A camera ball of 70 mm radius tilts between two cheeks, whose inner faces stand 54 mm from its centre. It needs a rear closure. With the ball's centre as datum, the front shell ends in a plane 35 mm aft, with screw bosses 32 mm to each side and 39 mm above and below, for 2.9 x 9.5 mm tapping screws with 5.5 mm heads. Foam tape 1.5 mm thick and 2.5 mm wide runs round its rim, to be squeezed to 1 mm. Cameras and processor in the sealed ball give off 9.5 W. The heat arrives at two 20 mm pads, 10.5 mm to each side and 46 mm up, that stand 0.3 mm proud of the seam plane. The lenses in front leave the ball nose-heavy by about 57 N mm, against a tilt motor rated at 200 N mm. Expect rain and an airstream. Build rate: 30 a year.

The closure must shed 9.5 W and weigh enough to balance the lenses. Nylon would insulate the cameras; aluminium 6061-T6 does both jobs. The shape is round about one axis, so it is turned, and milling adds the flats and holes.

The metal sits where it helps. A straight bore of 92.5 mm leaves a rim nearly 14 mm thick at the seam, which collects the heat from the pads, while the dome behind thins to 1.2 mm, with 2 mm at the pole. About 49 cm³ makes 130 g, centred some 45 mm behind the axis: the 57 N mm asked for.

A land 1 mm high seats on the front's bosses and touches the pads. Outside it a 2.8 mm step leaves the gap for the foam.

Flats at 52 mm clear the cheeks by 2 mm a side. Four 3.3 mm holes have 6.3 mm counterbores that leave 2.5 mm under the heads. Their centres lie 7 mm inside the foam's inner edge, so rain would creep past dry heads, then between land and bosses into the ball. Each head is therefore bedded in neutral-cure silicone, which also fills the 0.4 mm ring round it and is renewed each time the ball is closed.

CAD program (build123d, mm):

```python
"""Ball back."""

import math
from build123d import *

SIDES = (1, -1)  # port, starboard


def paired(spots):
    return [(side * x, y) for x, y in spots for side in SIDES]


BALL_R = 70
BALL_SIDE = 52
BALL_SEAM = 35
BALL_POSTS = paired([(32, -39), (32, 39)])


def block(x0, x1, y0, y1, z0, z1):
    return Solid.make_box(abs(x1 - x0), abs(y1 - y0), abs(z1 - z0), Plane((min(x0, x1), min(y0, y1), min(z0, z1))))


def rod(a, b, d, d_end=None):
    """A cylinder or cone from a to b."""
    way = Vector(b) - Vector(a)
    plane = Plane(Vector(a), z_dir=way)
    return Solid.make_cone(d / 2, d_end / 2, way.length, plane) if d_end else Solid.make_cylinder(d / 2, way.length, plane)


def along(y0, y1, x, z, d):
    return rod((x, y0, z), (x, y1, z), d)


BALL_GAP = 1
BALL_RIM = math.sqrt(BALL_R ** 2 - (BALL_SEAM + BALL_GAP) ** 2)
BACK_WALL, BACK_BORE, BACK_FLOOR, BACK_REBATE, BACK_GRIP, BACK_HOLES = 1.2, 92.5, 68, 2.8, 2.5, (3.3, 6.3)  # the aluminium back is the sealed ball's heat sink, and balances the lenses

with BuildSketch() as hollow:
    Circle(BALL_R - BACK_WALL)
    Rectangle(BACK_BORE, 2 * BACK_FLOOR, mode=Mode.INTERSECT)
with BuildPart() as back:
    with BuildSketch():
        Circle(BALL_R)
        with Locations((0, BALL_SEAM + BALL_GAP)):
            Rectangle(BALL_R, BALL_R, align=Align.MIN, mode=Mode.INTERSECT)
        with Locations((0, BALL_SEAM)):
            Rectangle(BALL_RIM - BACK_REBATE, BALL_GAP, align=Align.MIN)
        add(hollow.sketch, mode=Mode.SUBTRACT)
    revolve(axis=Axis.Y)
    add([block(side * x, side * BALL_R, 0, y, -80, 80) for side in SIDES for x, y in ((BALL_SIDE, BALL_R), (BALL_SIDE - BACK_REBATE, BALL_SEAM + BALL_GAP))], mode=Mode.SUBTRACT)
    add([along(y, 70, x, z, d) for x, z in BALL_POSTS for y, d in zip((BALL_SEAM - 1, BALL_SEAM + BACK_GRIP), BACK_HOLES)], mode=Mode.SUBTRACT)  # inside the foam: each head is bedded in neutral-cure silicone

result = back.part
```
